In a toy-size gearbox this gear takes the drive round the corner, from the motor to the first of the parallel gears. Datum: its own axis, with z = 0 at the motor's axis, which crosses it at right angles.

- Turns freely on a fixed 2 mm steel pin, at about 3,550 rpm.
- Driven by an acetal pinion: 8 teeth, module 0.5, 20°, shift +0.3, lying 5.45 to 9.45 mm from the pin's axis. Reduction 3.25.
- Drives an acetal wheel of 36 teeth, shift −0.2, 11.25 mm away, from z = −1.2 to 0.6 and 9.5 mm in radius. Reduction 4.
- Stops: a fixed face at z = −4.2 below, the next gear at z = 3.0 above.
- A fixed boss of 3.9 mm radius stands 11.25 mm away, beside the lower end.
- Torque: 5.3 N mm at stall.
- 80,000 a year, greased for life.

The reductions fix the teeth: 3.25 × 8 = 26 on the crown and 36 / 4 = 9 on the pinion. Both are moulded as one piece in nylon, which runs well against the acetal gears.

The crown teeth stand between radii 6.2 and 7.15 mm, round the 6.5 mm where they roll at the pinion's pitch circle. Further out they would close the 0.2 mm gap to the boss. Each tooth changes its section along the radius, as the rack that rolls with the pinion there. Their tips end at z = −1.65, 0.45 mm under the large wheel. The force is only 5.3 / 6.5 = 0.8 N.

The 9-tooth pinion has a shift of +0.2. Between its roots and the 2.1 mm bore 0.6 mm of nylon remains. It runs up to z = 2.9, past its mesh, and so also spaces the next gear, with 0.1 mm of play. Its end is chamfered to slide into mesh.

The model, in CadQuery:

```python
"""Crown gear."""

import math
import cadquery as cq

CASE_T = 18.8
PIN_D = 2
END_PLAY = 0.1
LEAD_IN = 0.3
PIN_PLAY = 0.1
MODULE, PRESSURE_ANGLE, BACKLASH, TIP_LAND = 0.5, 20, 0.1, 0.2
ADDENDUM, TIP_CLEARANCE = 1.2, 0.2  # in modules
TOOTH_LEAD_IN = 0.4  # on the end of each pinion
MOTOR_PINION, CROWN_TEETH = (8, 0.3), 26
CROWN_PINION = (9, 0.2)
CROWN_RADII = (6.2, 7.15)
CROWN_Z = (-4.1, -2.75, -1.65, 2.9)  # web, roots, tips, end of its pinion


def lead_in(diameter, z, way):
    """The chamfer at the mouth of a bore that opens at z, toward +z (way 1) or -z (way -1)."""
    return cq.Solid.makeCone(
        diameter / 2 + LEAD_IN, diameter / 2 - LEAD_IN, 2 * LEAD_IN, cq.Vector(0, 0, z), cq.Vector(0, 0, -way)
    )


def half_tooth_angle(gear, radius):
    """Half the angle that an involute tooth takes up at this radius; below the base circle its flanks are radial."""
    teeth, shift = gear
    pressure = math.radians(PRESSURE_ANGLE)
    there = math.acos(min(1, MODULE * teeth / 2 * math.cos(pressure) / radius))
    thickness = MODULE * (math.pi / 2 + 2 * shift * math.tan(pressure)) - BACKLASH / 2
    return thickness / (MODULE * teeth) + math.tan(pressure) - pressure - math.tan(there) + there


def spur_outline(gear, z, addendum=ADDENDUM):
    """Involute teeth with round roots, one of them on +x."""
    teeth, shift = gear
    pitch = MODULE * teeth / 2
    root, foot, tip = [pitch + MODULE * (shift + height) for height in (-addendum - TIP_CLEARANCE, -addendum, addendum)]
    while 2 * tip * half_tooth_angle(gear, tip) < TIP_LAND:
        tip -= 0.01
    start = max(foot, pitch * math.cos(math.radians(PRESSURE_ANGLE)))
    middle = 0.6 * start + 0.4 * tip

    def point(side, radius, turn=0):
        angle = turn + side * half_tooth_angle(gear, radius)
        return radius * math.cos(angle), radius * math.sin(angle)

    outline = cq.Workplane("XY", origin=(0, 0, z)).moveTo(*point(-1, foot))
    for i in range(teeth):
        turn = 2 * math.pi * i / teeth
        if start > foot:
            outline = outline.lineTo(*point(-1, start, turn))
        outline = (
            outline.threePointArc(point(-1, middle, turn), point(-1, tip, turn))
            .lineTo(*point(1, tip, turn))
            .threePointArc(point(1, middle, turn), point(1, start, turn))
        )
        if start > foot:
            outline = outline.lineTo(*point(1, foot, turn))
        outline = outline.threePointArc(
            point(0, root, turn + math.pi / teeth), point(-1, foot, turn + 2 * math.pi / teeth)
        )
    return outline.close()


def pinion_teeth(gear, low, high, addendum=ADDENDUM):
    """Teeth from low to high, chamfered at the high end, where they slide into mesh."""
    teeth = spur_outline(gear, low, addendum).extrude(high - low)
    end = teeth.val().BoundingBox().xmax - TOOTH_LEAD_IN
    cone = cq.Solid.makeCone(end + high - low, end, high - low, cq.Vector(0, 0, low))
    return teeth.intersect(cq.Workplane(obj=cone))


def pin_bore(back):
    """A running bore on the gear pin, which enters at the gear's back."""
    return (
        cq.Workplane("XY", origin=(0, 0, back))
        .circle((PIN_D + PIN_PLAY) / 2)
        .extrude(CASE_T)
        .union(cq.Workplane(obj=lead_in(PIN_D + PIN_PLAY, back, -1)))
    )


def crown_tooth_section(radius):
    """At each radius a crown tooth is the rack that rolls with the motor pinion there."""
    rolling = radius * MOTOR_PINION[0] / CROWN_TEETH
    flank = math.tan(math.acos(MODULE * MOTOR_PINION[0] / 2 * math.cos(math.radians(PRESSURE_ANGLE)) / rolling))
    half = rolling * (math.pi / MOTOR_PINION[0] - half_tooth_angle(MOTOR_PINION, rolling)) - BACKLASH / 2
    root, tip = [(half - (z + rolling) * flank, z) for z in CROWN_Z[1:3]]
    points = [root, tip, (-tip[0], tip[1]), (-root[0], root[1])]
    return cq.Wire.makePolygon([cq.Vector(radius, y, z) for y, z in points], close=True)


web, roots, _, end = CROWN_Z
inner, outer = CROWN_RADII
tooth = cq.Workplane(
    obj=cq.Solid.makeLoft([crown_tooth_section(inner), crown_tooth_section(outer + END_PLAY)])
).intersect(cq.Workplane("XY").circle(outer).extrude(CASE_T / 2, both=True))
teeth = cq.Workplane("XY").polarArray(0, 0, 360, CROWN_TEETH).eachpoint(lambda place: tooth.val().moved(place))
pinion = pinion_teeth(CROWN_PINION, roots, end)
crown = (
    cq.Workplane("XY", origin=(0, 0, web))
    .circle(outer)
    .extrude(roots - web)
    .union(teeth)
    .union(pinion)
    .cut(pin_bore(web))
)

result = crown
```
